This plate closes a recess under our wafer aligner and carries its spindle and drive, about 1 kg. Millimetres from the spindle's axis, x right, y rear.

- Base, above: recess of 59 on the axis; slanted edge 29 from the axis, falling 32.5° to the right; M4 threads at (-27.5,28), (54.5,-11.5), (49,-35.5), (36.5,-47.5), (12,-53); 4 mm dowels, 4 proud, at (-27,-23.5) and (90,-60).
- Spindle housing, below: pilot 31.96; M4 screws on a 49 circle at -17.5°, 102.5° and 222.5°, entering 6.
- Motor posts, below: M4 studs, 6 long, at (69.8,-76.5) and (98.9,-31).
- Cable mount and filter clip, below: M3 screws, entering 6, at (28,-36) and (23,-65).
- Beside it: a sensor, x up to -4.5, y -64.5 to -32, corners rounded 3; a valve, x up to 0.5, y up to -69.

The unit may weigh 5 kg. Clean air; 150 a year.

The plate sets where the spindle stands, so its pilot bore, dowel holes and threads are milled in one set-up, in 6061. It is then anodised. One dowel enters a round hole, the other a slot that points at the first, so their spacing need not be exact.

It is 12 thick because the housing's blind M4 holes go 10.6 deep with their drill tips. In a 10 mm plate they would open into the recess.

The slanted edge lies 35 from the axis, 6 outside the base's edge. The outer motor post stands 27 out and its hole has a radius of 2, so an edge at 29 would leave no metal beside it.

Two steps at the front left pass the sensor by about 1 and the valve by 2. The plate covers only the corner that carries something: 115 cm² × 1.2 cm × 2.7 g/cm³ = 0.37 kg.

CAD program (CadQuery, mm):

```python
"""Drive plate."""

from math import atan2, cos, degrees, radians, sin
import cadquery as cq

RAIL_THREAD, NUT_THREAD = 6.35, 10  # 1/4-20 UNC; M10 fine
PITCH = {2.5: 0.45, 3: 0.5, 4: 0.7, 5: 0.8, RAIL_THREAD: 1.27, NUT_THREAD: 0.75}
CLEAR = {2.5: 2.9, 3: 3.4, 4: 4.5, RAIL_THREAD: 6.8}
TAP_DEPTH = {2.5: 6, 3: 7.5, 4: 7.5, 5: 5.5}  # blind holes
M4_CBORE = 7.5
SLIP = 0.02
DOWEL_D = 4
DOWEL_SLIP = (DOWEL_D + SLIP, 10)
DOWEL_SLOT = (6, 4.05)  # length and width, for the second dowel of each pair
BASE_RIGHT = 107
TAB_REAR = 50.5
DIAGONAL = 32.5
DECK_SCREWS = [(-27.5, 28), (54.5, -11.5), (49, -35.5), (36.5, -47.5), (12, -53)]
LEDGE_OFF = 35
DECK_T = 12
DECK_LEFT, DECK_FRONT, DECK_R = -36, -84, 5.5
DECK_STEPS = [(-3.5, -30), (20, -67)]  # inside corners that clear sensor and valve
DECK_DOWELS = [(-27, -23.5), (90, -60)]
PILOT_D = 32
FLANGE_PCD = 49
PORT_TURN = -45
POSTS = [(100, -27), (100, 27)]
SUCTION_AT = (23, -65)
DECK_TIE_MOUNT = (28, -36, -150)
# x along the slanted edge, y toward it
SLANT = cq.Plane((0, 0, 0), (cos(radians(DIAGONAL)), -sin(radians(DIAGONAL)), 0), (0, 0, 1))


def tapped(places, d):
    """Cutters for blind tapped holes that rise from the given places."""
    drill = d - PITCH[d]
    depth = TAP_DEPTH[d] + 3 * PITCH[d]
    cutter = (
        cq.Workplane("XZ")
        .polyline([
            (0, 0),
            (d / 2, 0),
            (d / 2, TAP_DEPTH[d]),
            (drill / 2, TAP_DEPTH[d]),
            (drill / 2, depth),
            (0, depth + 0.3 * drill),
        ])
        .close()
        .revolve(360, (0, 0), (0, 1))
        .val()
    )
    return places.eachpoint(lambda loc: cutter.moved(loc), useLocalCoordinates=True)


def slot_angle(pair):
    """The slot takes the second dowel and points at the first, so that their pitch is free."""
    (x0, y0), (x1, y1) = pair
    return degrees(atan2(y1 - y0, x1 - x0))


def slanted_edge(off):
    """Where a line along the diagonal, off from the axis, meets the right and the rear edge."""
    s, c = sin(radians(DIAGONAL)), cos(radians(DIAGONAL))
    return [(BASE_RIGHT, (off - BASE_RIGHT * s) / c), ((off - TAB_REAR * c) / s, TAB_REAR)]


(x1, y1), (x2, y2) = DECK_STEPS
hidden = [(DECK_LEFT, y1), (x1, y1), (x1, y2), (x2, y2), (x2, DECK_FRONT), (BASE_RIGHT, DECK_FRONT)]
plate = (
    cq.Workplane("XY")
    .polyline([*hidden, *slanted_edge(LEDGE_OFF), (DECK_LEFT, TAB_REAR)])
    .close()
    .extrude(DECK_T)
    .edges("|Z")
    .filter(lambda e: e.Center().y < y1 + 1)  # the hidden corners
    .fillet(DECK_R)
)
openings = (
    cq.Workplane("XY")
    .circle(PILOT_D / 2)
    .pushPoints(DECK_DOWELS[:1])
    .circle(DOWEL_SLIP[0] / 2)
    .pushPoints(DECK_DOWELS[1:])
    .slot2D(*DOWEL_SLOT, slot_angle(DECK_DOWELS))
    .extrude(DECK_T)
)
plate = plate.cut(openings)

# Holes from below
screws = cq.Workplane("XY").pushPoints(DECK_SCREWS)
plate = (
    plate
    .cut(screws.circle(CLEAR[4] / 2).extrude(DECK_T))
    .cut(screws.circle(M4_CBORE / 2).extrude(DECK_T / 2))
    .cut(tapped(cq.Workplane(SLANT).polarArray(FLANGE_PCD / 2, PORT_TURN + 60, 360, 3), 4))
    .cut(tapped(cq.Workplane(SLANT).pushPoints(POSTS), 4))
    .cut(tapped(cq.Workplane("XY").pushPoints([DECK_TIE_MOUNT[:2], SUCTION_AT]), 3))
)

result = plate
```
